Two of these hang a trenching bucket from a quick coupler; we build 1,200 a year. Each has the space from 130 to 160 mm off the bucket's middle.

Datum: the top plate's outer face, 5 mm ahead of that plate's front edge. The plate is 10 mm thick and runs back to 513. Below it, a beam's front face starts 10 down at the datum and slopes rearward at 20°, flat for 50 mm. The corner between them is rounded to 6 mm by weld.

A 90 mm bar comes from ahead and below and lifts into place at 108 up, 64 ahead. Stop pads press down from 361 to 406 back, on a plane 188 up at 383, falling 19° rearward. A wedge driven from the rear presses up from 371 to 421 back, on a plane 128 up at 396, rising 13° rearward.

Worst load: 100 kN up from the bar, leaning 7° forward, and 95 kN down from the pads.

The bar lifts into place, so the ear is an open hook in front with a notched horn behind, all in one flat plate. The seat is 94 mm across for the 90 mm bar. The hook's tip drops 54 mm below the bar's centre, so the bar can leave only downward. The entry is about 110 mm wide.

Behind the hook's crown the section is 79 mm deep and about 52 mm off the load line. At 20 mm thick, bending is about 250 MPa, and curvature and tension bring the inner edge near 400. S355 would yield, so this is wear steel of 450 HB.

It is plasma cut, with round inside corners. The wedge takes up the cutting scatter, so seat and horn stay as cut.

The foot runs back to 450 on the top plate. Its toe wraps the front corner on a 6 mm radius and continues down the beam, so the welds can run round unbroken.

The model, in CadQuery:

```python
"""Ear. The hook takes the coupler's bar, the horn its wedge; the toe wraps the top plate and lies on the beam. From the datum, x runs up and y back."""

from math import cos, radians, sin, tan
import cadquery as cq

TOP_T = 10
BEAM_SLOPE = 20
EAR_T = 20
SEAT_AT, SEAT_R, SEAT_FROM, SEAT_TO = (108, -64), 47, -42, 106
JAW_L, JAW_R, SHOULDER_L, SHOULDER_R = 30, 90, 42, 60
HOOK = [(55, -141, 11), (54, -166, 12), (206, -170, 96)]
BACK = [(224, 100, 40), (139, 196, 15), (198, 354, 15)]
HORN = [(174, 423, 30), (136, 433, 9), (121, 367, 5), (86, 366, 30)]
FOOT_L = 450
TOE, TOE_L = (-10, -26, 10), 20
CROTCH_R = 6  # lies on the corner weld of top plate and beam, so that the ear's fillets run round unbroken


def on_seat(angle, along=0):
    """The seat's point at an angle, moved along the tangent there."""
    a = radians(angle)
    return (SEAT_AT[0] + SEAT_R * cos(a) - along * sin(a), SEAT_AT[1] + SEAT_R * sin(a) + along * cos(a))


def outline(corners):
    """A line through (x, y, radius) corners."""
    points = [cq.Vector(x, y) for x, y, _ in corners]
    path = cq.Workplane("XY").workplane(offset=-EAR_T / 2).moveTo(points[0].x, points[0].y)
    for before, corner, after, (_, _, radius) in zip(points, points[1:], points[2:], corners[1:]):
        if radius == 0:
            path = path.lineTo(corner.x, corner.y)
            continue
        u, v = (before - corner).normalized(), (after - corner).normalized()
        half = u.getAngle(v) / 2
        start, end = corner + u * (radius / tan(half)), corner + v * (radius / tan(half))
        middle = corner + (u + v).normalized() * (radius / sin(half) - radius)
        path = path.lineTo(start.x, start.y).threePointArc((middle.x, middle.y), (end.x, end.y))
    return path.lineTo(points[-1].x, points[-1].y)


slope = radians(BEAM_SLOPE)
toe = (-TOP_T - TOE_L * cos(slope), TOE_L * sin(slope), 0)
crotch = (0, -TOP_T * tan(slope), CROTCH_R)
jaw, shoulder = on_seat(SEAT_FROM, -JAW_L), on_seat(SEAT_TO, SHOULDER_L)

result = (
    outline([(*on_seat(SEAT_FROM), 0), (*jaw, JAW_R), *HOOK, *BACK, *HORN, (0, FOOT_L, 0), crotch, toe,
             TOE, (*shoulder, SHOULDER_R), (*on_seat(SEAT_TO), 0)])
    .threePointArc(on_seat((SEAT_FROM + SEAT_TO) / 2), on_seat(SEAT_FROM))
    .close()
    .extrude(EAR_T)
)
```
